A worm shaft needs a screwed abutment at each end that takes its thrust and sets its end play. Both ends use the same piece, so the yearly need is 10,000.

Measure from the thrust bearing's outer face, z = 0, outward positive. The bearing's last washer is 78 × 42 bore, 7.5 thick, and has to be centred by this piece. The shaft is 40 mm thick up to z = −6 and 35 beyond. At one end a 35 × 47 × 7 lip seal must be housed round it, and a reducer hub of 40 mm reaches in to z = 24.

The iron housing has a square thread from z = 1 to 27: pitch 4, 82 inside, 86 outside, grooves 2.08 wide at the floor. The bore stays free to z = 30, where a pressed-in cap closes the end that has no lip seal. An M5 brass-tipped screw presses in radially at z = 6 to lock the setting.

Thrust is 67 kN in service, and 424 kN must not break it. Setting is done from outside, by hand tool. Grease inside, damp outside.

The thread decides this piece. I give it 1.9 mm teeth for the 2.08 mm grooves and about five full turns. At 424 kN the shear at their root is 424,000 / (5.1 × π × 81.7 × 1.9), about 170 MPa, which heat-treated C45 stands. Everything is round, so it is turned from thick tube, with the square thread cut by a grooving blade. A phosphate coat, oiled, keeps off rust.

A spigot of 41.9 × 4 enters the bearing's washer and centres it. It ends 2 mm short of the shaft's 40 mm shoulder, and its 37 mm bore clears the 35 mm shaft. The seal sits in a 47 mm seat from z = 3, against a step. Outside it the bore opens to 49 mm, which clears the reducer's hub. The thread's play would let grease past the seal, so the piece goes in with thread sealant.

The outer end lies at z = 27, level with the end of the thread. Four holes of 6 mm, 8 deep, on a 67 mm circle take a pin spanner.

CAD program (CadQuery, mm):

```python
"""Retainer. z points outward as in the brief, but counts from midway between the shaft's two thrust bearings: the thrust bearing's outer face, the brief's z = 0, is z = 128 here."""

import math
import cadquery as cq

LOCK_Y = 134  # M5 set screw of each retainer
WORM_BEARING = dict(bore=63, od=80, width=45, needle=4, needles=28)  # RNA 6911, C0 176 kN, on the worm's own journal
THRUST_BEARING = dict(bore=40, od=78, height=22, washer=7.5, loose_bore=42, rollers=18)  # 89308, C0 385 kN
INPUT_SEAL = (35, 47, 7)
WORM_SEAT_Y = 60  # the needle bearings begin here
WORM_SHOULDER = WORM_SEAT_Y + WORM_BEARING["width"] + 1
THRUST_Y = WORM_SHOULDER + THRUST_BEARING["height"]
THREAD_MINOR, THREAD_MAJOR, THREAD_LEAD = 82, 86, 4  # the housing's square thread, milled with a disc cutter; this piece's is 0.3 smaller on both diameters
THREAD_FROM = 129
RETAINER_END, RETAINER_BORE, RETAINER_SPIGOT, SPANNER_R = 155, 37, 4, 33.5


def section(corners):
    """The half section (r, z) of a round piece, ready to revolve about z."""
    return cq.Workplane("XZ").polyline(corners).close()


def thread_groove(corners, start, end, middle):
    """The turns of a right-hand groove along z from start to past end; it passes +x at z = middle. corners: (r, z from its middle)."""
    path = cq.Wire.makeHelix(THREAD_LEAD, THREAD_LEAD, corners[0][0])
    turn = section(corners).sweep(path, isFrenet=True)
    turn = turn.rotate((0, 0, 0), (0, 0, 1), 360 * (start - middle) / THREAD_LEAD)
    return [turn.translate((0, 0, start + k * THREAD_LEAD)) for k in range(math.ceil((end - start) / THREAD_LEAD))]


THREAD_TOOTH = 1.9
RETAINER_MAJOR, RETAINER_MINOR, RETAINER_NOSE_R = THREAD_MAJOR - 0.3, THREAD_MINOR - 0.3, THREAD_MINOR / 2 - 1
RETAINER_FROM, RETAINER_SEAL_Y, THREAD_CHAMFER = THREAD_FROM + 1, THRUST_Y + 3, 2.3
RETAINER_SEAT_R, RETAINER_SPIGOT_R, RETAINER_TIP = INPUT_SEAL[1] / 2, THRUST_BEARING["loose_bore"] / 2 - 0.05, THRUST_Y - RETAINER_SPIGOT  # the spigot centres the thrust bearing's washer
RETAINER_INSIDE = [(RETAINER_SEAT_R + 1.7, RETAINER_END), (RETAINER_SEAT_R + 1, RETAINER_END - 0.7), (RETAINER_SEAT_R + 1, RETAINER_SEAL_Y + INPUT_SEAL[2] + 4), (RETAINER_SEAT_R, RETAINER_SEAL_Y + INPUT_SEAL[2] + 1),
                   (RETAINER_SEAT_R, RETAINER_SEAL_Y), (RETAINER_BORE / 2, RETAINER_SEAL_Y), (RETAINER_BORE / 2, RETAINER_TIP)]
RETAINER_OUTSIDE = [(RETAINER_SPIGOT_R - 0.7, RETAINER_TIP), (RETAINER_SPIGOT_R, RETAINER_TIP + 0.7), (RETAINER_SPIGOT_R, THRUST_Y), (RETAINER_NOSE_R - 0.5, THRUST_Y), (RETAINER_NOSE_R, THRUST_Y + 0.5), (RETAINER_NOSE_R, RETAINER_FROM),
                    (RETAINER_MAJOR / 2 - THREAD_CHAMFER, RETAINER_FROM), (RETAINER_MAJOR / 2, RETAINER_FROM + THREAD_CHAMFER), (RETAINER_MAJOR / 2, RETAINER_END - THREAD_CHAMFER), (RETAINER_MAJOR / 2 - THREAD_CHAMFER, RETAINER_END)]
SPANNER_HOLE = (6, 8)  # for a pin spanner

floor, mouth, half = RETAINER_MINOR / 2, RETAINER_MAJOR / 2 + 0.5, (THREAD_LEAD - THREAD_TOOTH) / 2
retainer = section(RETAINER_OUTSIDE + RETAINER_INSIDE).revolve(360, (0, 0, 0), (0, 1, 0))
for turn in thread_groove([(floor, -half), (floor, half), (mouth, half), (mouth, -half)], RETAINER_FROM - 2.5, RETAINER_END + 1.5, LOCK_Y + THREAD_LEAD / 2):
    retainer = retainer.cut(turn)
retainer = retainer.cut(
    cq.Workplane("XY", origin=(0, 0, RETAINER_END))
    .polarArray(SPANNER_R, 45, 360, 4)
    .circle(SPANNER_HOLE[0] / 2)
    .extrude(-SPANNER_HOLE[1])
)

result = retainer
```
